- Closes a lead-acid cell for 15 years, and carries two terminal posts and a vent plug. Datum: middle of the top face.
- Jar: outline 206 x 103 mm, corners R8, shoulder 21 mm down. A tongue 1.8 mm thick and 16 mm high stands on it, 2.2 mm inside the outline. The joint must stay tight.
- Posts at 54 mm either side on the long axis (x), the positive at -x, each in a sleeve 25.4 mm across at the seal. O-ring 25 x 4 mm. The posts may rise 12.5 mm.
- Each post has a hexagon, 27 mm over flats, from 25.5 to 37.5 mm down, with two corners pointing along the lid's short axis. It may turn 3° at most under 12 N m.
- Collars: flange 50 mm across; a nose 32 mm across reaches 3.5 mm down.
- Plug at the centre: M30 x 2. Its dip tube ends 87.5 mm below the gasket's seat, and must end 72 mm below the datum.
- Acid stands up to 38 mm below the datum.
- 20,000 a year.

ABS withstands the acid and bonds well with epoxy, and injection moulding forms the glands, sockets and thread in one piece.

A 1.8 mm skirt and a spigot about 2.2 mm thick make the groove for the jar's tongue, with 0.4 mm of glue outside and more inside. The spigot runs 10 mm past the shoulder to guide the lid in.

Each O-ring sits in a gland 9 mm deep and about 32 mm across. Around a 25.4 mm sleeve that leaves 3.3 mm for a 4 mm cord, an 18% squeeze.

Below each gland is a hexagon socket, 27.6 mm at its mouth, which stops the post after about 2°. It reaches 33 mm down, clear of the acid. The post's hexagon starts with 7.5 mm of engagement and gains more as it rises. At 12 N m each of its six corners presses with about 280 N, which needs a test.

The neck is 15.5 mm high: 87.5 less 72. Its thick foot is cored out below the thread.

CAD program (CadQuery, mm):

```python
"""Lid. Origin in the middle of the top face."""

from math import cos, radians, tan
import cadquery as cq

CASE_DRAFT = 0.5
DRAFT = 1
PLAY = 0.2
LENGTH, WIDTH, CASE_H, CORNER_R = 206, 103, 355, 8
JAR_H = 334
JAR_WALL = 4
LID_EDGE_R, SPIGOT_DROP = 6, 10
LID_WALL, SKIRT_T, SPIGOT_T, SPIGOT_LEAD_IN, GLUE_GAP, LID_ROOT_R = 3, 1.8, 2.2, 1, 0.4, 1.2
SKIRT_H = CASE_H - JAR_H
POST_X, RING_D, RING_H = 54, 57, 1.5
SIGN_Y, SIGN_L, SIGN_W, SIGN_H = 37, 10, 1.5, 0.5
GLAND_D, GLAND_DEPTH, GLAND_WALL, GLAND_HOLE, GLAND_MOUTH_D = 32.2, 9, 2.2, 27, 34
SOCKET_DROP, NECK_RELIEF = 33, 2
NECK_D, NECK_H, NECK_FOOT_D, NECK_FOOT_H = 37, 15.5, 39, 6
THREAD_D = 30
THREAD_LEAD_IN = 0.8
HEX_FLATS = 27
FLANGE_D = 50


def cone(r1, r2, start, end):
    """A cone on z: radius r1 at its start, r2 at its end."""
    return cq.Workplane(
        obj=cq.Solid.makeCone(r1, r2, abs(end - start), cq.Vector(0, 0, start), cq.Vector(0, 0, end - start))
    )


def boss(d, start, end):
    """A round boss or bore on z: d across at its start, drafted toward its end."""
    return cone(d / 2, d / 2 - abs(end - start) * tan(radians(DRAFT)), start, end)


def case_block(z, height, inset=0):
    """The case's footprint at height z, set in all round, and extruded with the case's draft."""
    outline = (
        cq.Sketch()
        .rect(LENGTH - 2 * inset, WIDTH - 2 * inset)
        .vertices()
        .fillet(CORNER_R - inset)
    )
    return cq.Workplane("XY", origin=(0, 0, z)).placeSketch(outline).extrude(height, taper=CASE_DRAFT)


cavity = case_block(-SKIRT_H, SKIRT_H - LID_WALL, SKIRT_T).faces(">Z").edges().fillet(2)
lid = case_block(-SKIRT_H, SKIRT_H).faces(">Z").edges().fillet(LID_EDGE_R).cut(cavity)

# skirt and spigot form a groove, half filled with non-sag epoxy, which the jar's tongue presses up both its sides
spigot_h, spigot_inset = SKIRT_H + SPIGOT_DROP - LID_WALL, JAR_WALL + GLUE_GAP
spigot = case_block(-LID_WALL, -spigot_h, spigot_inset).faces("<Z").edges().chamfer(SPIGOT_LEAD_IN)
lid = lid.union(spigot).cut(case_block(-LID_WALL - spigot_h, spigot_h, spigot_inset + SPIGOT_T))

# a ring round each collar, and under it the O-ring's gland
ring = (
    boss(RING_D, 0, RING_H)
    .faces(">Z").edges().fillet(1)
    .cut(boss(FLANGE_D + 2 * PLAY, RING_H, 0))
)
gland = boss(GLAND_D + 2 * GLAND_WALL, -LID_WALL, -SOCKET_DROP)
bore = (
    boss(GLAND_D, 0, -GLAND_DEPTH)
    .union(cone(GLAND_D / 2 - PLAY, GLAND_MOUTH_D / 2, -LID_WALL, 0))
    .union(boss(GLAND_HOLE, -GLAND_DEPTH, -GLAND_DEPTH - GLAND_WALL))
)
for x in (-POST_X, POST_X):
    lid = (
        lid.union(ring.translate((x, 0, 0)))
        .union(gland.translate((x, 0, 0)))
        .cut(bore.translate((x, 0, 0)))
    )
lid = (
    lid.faces("|Z")
    .filter(lambda f: abs(f.Center().z + LID_WALL) < 0.01)
    .sort(lambda f: f.Area())[-1]
    .edges()
    .fillet(LID_ROOT_R)
)

# under each gland a socket takes the bolt's torque off the post, and lets it rise
for x in (-POST_X, POST_X):
    socket = (
        cq.Workplane(cq.Plane((x, 0, -SOCKET_DROP), (0, 1, 0), (0, 0, 1)))
        .polygon(6, (HEX_FLATS + 3 * PLAY) / cos(radians(30)))
        .extrude(SOCKET_DROP - GLAND_DEPTH - GLAND_WALL, taper=CASE_DRAFT)
    )
    lid = lid.cut(socket)

# polarity ribs behind the posts
signs = (
    cq.Workplane("XY")
    .pushPoints([(-POST_X, SIGN_Y), (POST_X, SIGN_Y)])
    .rect(SIGN_W, SIGN_L)
    .extrude(SIGN_H)
    .union(cq.Workplane("XY").center(-POST_X, SIGN_Y).rect(SIGN_L, SIGN_W).extrude(SIGN_H))
)
lid = lid.union(signs)

# filler neck
foot = boss(NECK_FOOT_D, 0, NECK_FOOT_H).faces(">Z").edges().fillet(0.5)
lid = (
    lid.union(foot)
    .edges(cq.selectors.NearestToPointSelector((0, 0, 0)))
    .fillet(LID_ROOT_R)
    .union(boss(NECK_D, NECK_FOOT_H, NECK_H))
)
lid = lid.cut(cq.Workplane("XY").circle(THREAD_D / 2).extrude(2 * NECK_H, both=True))
lid = lid.faces(">Z").edges(cq.selectors.RadiusNthSelector(0)).chamfer(THREAD_LEAD_IN)
# under the thread the neck's thick foot is cored out
lid = lid.cut(cone(THREAD_D / 2 + NECK_RELIEF, THREAD_D / 2, -LID_WALL, LID_WALL))

result = lid
```
